Design the rear cover of a show robot's left foot; one a year. Positions are from the robot's centre plane (x), its neck axis (y, backward) and the floor (z).

It hangs under a steel plate whose underside is at z 299, on M5 screws driven from above. A battery tray covers that plate out to x 82, from y 45 to 235. Two upright wheel plates, between x 66 and 181, reach back to y 42 inside the cover. A separate toe cover meets it at y -44, and its free outer wall needs support near x 203, z 250.

A castor swivels at x 193, y 280. Its wheel is 50 mm high and sweeps a 43 mm radius. Its leg rises inside the cover to x 160, y 174. Fingers mustn't get from behind to the drive chain ahead of y 20. Stay within x 300 and y 370. Expect kicks from shoes, but no wheel load.

Only one is wanted, and the shape flares outward round a castor, so a mould or a welded box makes no sense. It is laser-sintered in PA12 with 3 mm walls, then filled and painted.

Behind the arch the cover is open below and ends at z 58, so the 50 mm wheel swings under its rim with 8 mm to spare. Ahead of the arch a 3 mm sole closes it at z 26. A 2 mm bulkhead above the arch closes the way forward to the chain.

Four lugs of 14 mm take melted-in M5 inserts. The inner two stand at x 92, on bars that reach out from the inner wall, because their screws must clear the battery tray. An 8 mm peg with a tapered tip points forward from a solid 22 mm boss and carries the toe's outer wall. The front edge stands 0.4 mm behind the joint line, half of the gap to the toe.

The model, in FreeCAD:

```python
"""Left heel."""

import math
import FreeCAD as App
import Part
from FreeCAD import Vector

LIGHT = 2
WALL = 3  # printed covers
CHASSIS_Z = 299
SOLE_Z, FOOT_INNER_X, FOOT_BEVEL = 26, 63, 13
HEEL_SOLE_Z = 58  # behind the arch
FOOT_SPLIT, FOOT_GAP = -44, 0.8  # between toe and heel
PEG, PEG_BOSS, PEG_AT = (8, 9), (22, 10), (203, 250)  # on the heel, carries the toe's outer wall; x, z
FOOT_PROFILE = [(-275, 142, 25), (-127, 223, 80), (-106, 320, 0), (190, 320, 0), (322, 137, 34)]
FOOT_PLAN = [(FOOT_INNER_X, -297, 0), (254, -297, 0), (213, -30, 12), (186, -30, 2), (186, 105, 60), (255, 335, 0), (FOOT_INNER_X, 335, 0)]
FOOT_REACH = 400  # beyond the foot, every way
ARCH_Y, ARCH_WIDTH, ARCH_TOP = 78, 114, 139
HEEL_LUGS, LUG_D, LUG_H = [(177, 52), (92, 52), (185, 134), (92, 134)], 14, 12


def rounded(corners, inset=0):
    """A face through counterclockwise corners (a, b, radius), so much inside its outline."""
    points = [Vector(a, b, 0) for a, b, _ in corners]
    ways = [(points[(i + 1) % len(points)] - p).normalize() for i, p in enumerate(points)]
    bends = []
    for i, (_, _, radius) in enumerate(corners):
        before, after = ways[i - 1], ways[i]
        turn = math.atan2(before.x * after.y - before.y * after.x, before.dot(after))
        side = math.copysign(1, turn)  # -1 at a hollow corner
        half = abs(turn) / 2
        middle = (after - before).normalize()
        corner = points[i] + middle * (side * inset / math.cos(half))
        if radius:
            radius -= side * inset
        reach = radius * math.tan(half)
        bends.append((corner - before * reach, corner + middle * (radius / math.cos(half) - radius), corner + after * reach, radius))
    edges = []
    for i, (start, middle, end, radius) in enumerate(bends):
        if radius:
            edges.append(Part.Arc(start, middle, end).toShape())
        edges.append(Part.LineSegment(end, bends[(i + 1) % len(bends)][0]).toShape())
    return Part.Face(Part.Wire(edges))


def foot_skin(inset):
    """The left foot as a solid, so much inside its skin."""
    outline = [(FOOT_PROFILE[0][0], 0, 0), *FOOT_PROFILE, (FOOT_PROFILE[-1][0], 0, 0)]
    profile = rounded(outline[::-1], inset)
    profile.Placement = App.Placement(Vector(0, 0, 0), App.Rotation(Vector(1, 1, 1), 120))  # x to y, y to z
    plan = rounded(FOOT_PLAN, inset)
    foot = profile.extrude(Vector(FOOT_REACH, 0, 0)).common(plan.extrude(Vector(0, 0, FOOT_REACH)))
    # the bevel runs down the back of the heel, on both sides
    edges = [e for e in foot.Edges if e.CenterOfMass.y > FOOT_PROFILE[3][0] and e.BoundBox.ZLength > 1]
    return foot.makeChamfer(FOOT_BEVEL - inset / 2, edges)


def arch(grow):
    radius = ARCH_WIDTH / 2 + grow
    top = ARCH_TOP + grow
    left, right = ARCH_Y - radius, ARCH_Y + radius
    sides = Part.makePolygon([
        Vector(0, left, top - radius),
        Vector(0, left, -top),
        Vector(0, right, -top),
        Vector(0, right, top - radius),
    ])
    crown = Part.Arc(Vector(0, right, top - radius), Vector(0, ARCH_Y, top), Vector(0, left, top - radius)).toShape()
    return Part.Face(Part.Wire(sides.Edges + [crown])).extrude(Vector(FOOT_REACH, 0, 0))


def foot_shell():
    """A sole before the arch and a bulkhead over it keep fingers and dirt from the chain; behind them, the castor swings free."""
    hollow = foot_skin(WALL).cut(arch(WALL))
    hollow = hollow.cut(Part.makeBox(FOOT_REACH, FOOT_REACH, SOLE_Z + WALL, Vector(0, ARCH_Y - FOOT_REACH, 0)))
    hollow = hollow.cut(Part.makeBox(FOOT_REACH, LIGHT, CHASSIS_Z, Vector(0, ARCH_Y - LIGHT / 2, 0)))
    boss_start = Vector(PEG_AT[0], FOOT_SPLIT + PEG_BOSS[1], PEG_AT[1])
    hollow = hollow.cut(Part.makeCylinder(PEG_BOSS[0] / 2, 2 * PEG_BOSS[1], boss_start, Vector(0, -1, 0)))

    foot = foot_skin(0).cut(arch(0)).cut(hollow)
    return foot.cut(Part.makeBox(FOOT_REACH, FOOT_REACH, HEEL_SOLE_Z, Vector(0, ARCH_Y, 0)))


def make_left_heel():
    room = Part.makeBox(FOOT_REACH, 2 * FOOT_REACH, CHASSIS_Z - SOLE_Z, Vector(0, FOOT_SPLIT + FOOT_GAP / 2, SOLE_Z))
    heel = foot_shell().common(room)

    way = Vector(0, -1, 0)
    peg = Part.makeCylinder(PEG[0] / 2, PEG[1] - 2 + FOOT_GAP, Vector(PEG_AT[0], FOOT_SPLIT + FOOT_GAP, PEG_AT[1]), way)
    tip = Part.makeCone(PEG[0] / 2, (PEG[0] - 3) / 2, 2, Vector(PEG_AT[0], FOOT_SPLIT - PEG[1] + 2, PEG_AT[1]), way)
    heel = heel.fuse(peg.fuse(tip))

    lug_z = CHASSIS_Z - LUG_H
    for x, y in HEEL_LUGS[1::2]:  # the inner lugs reach out from under the battery tray
        reach = x - FOOT_INNER_X - WALL / 2
        heel = heel.fuse(Part.makeBox(reach, LUG_D, LUG_H, Vector(x - reach, y - LUG_D / 2, lug_z)))
    for x, y in HEEL_LUGS:
        heel = heel.fuse(Part.makeCylinder(LUG_D / 2, LUG_H, Vector(x, y, lug_z)))
        heel = heel.cut(Part.makeCylinder(3, LUG_H, Vector(x, y, lug_z)))
    return heel.removeSplitter()


result = make_left_heel()
Part.show(result)
```
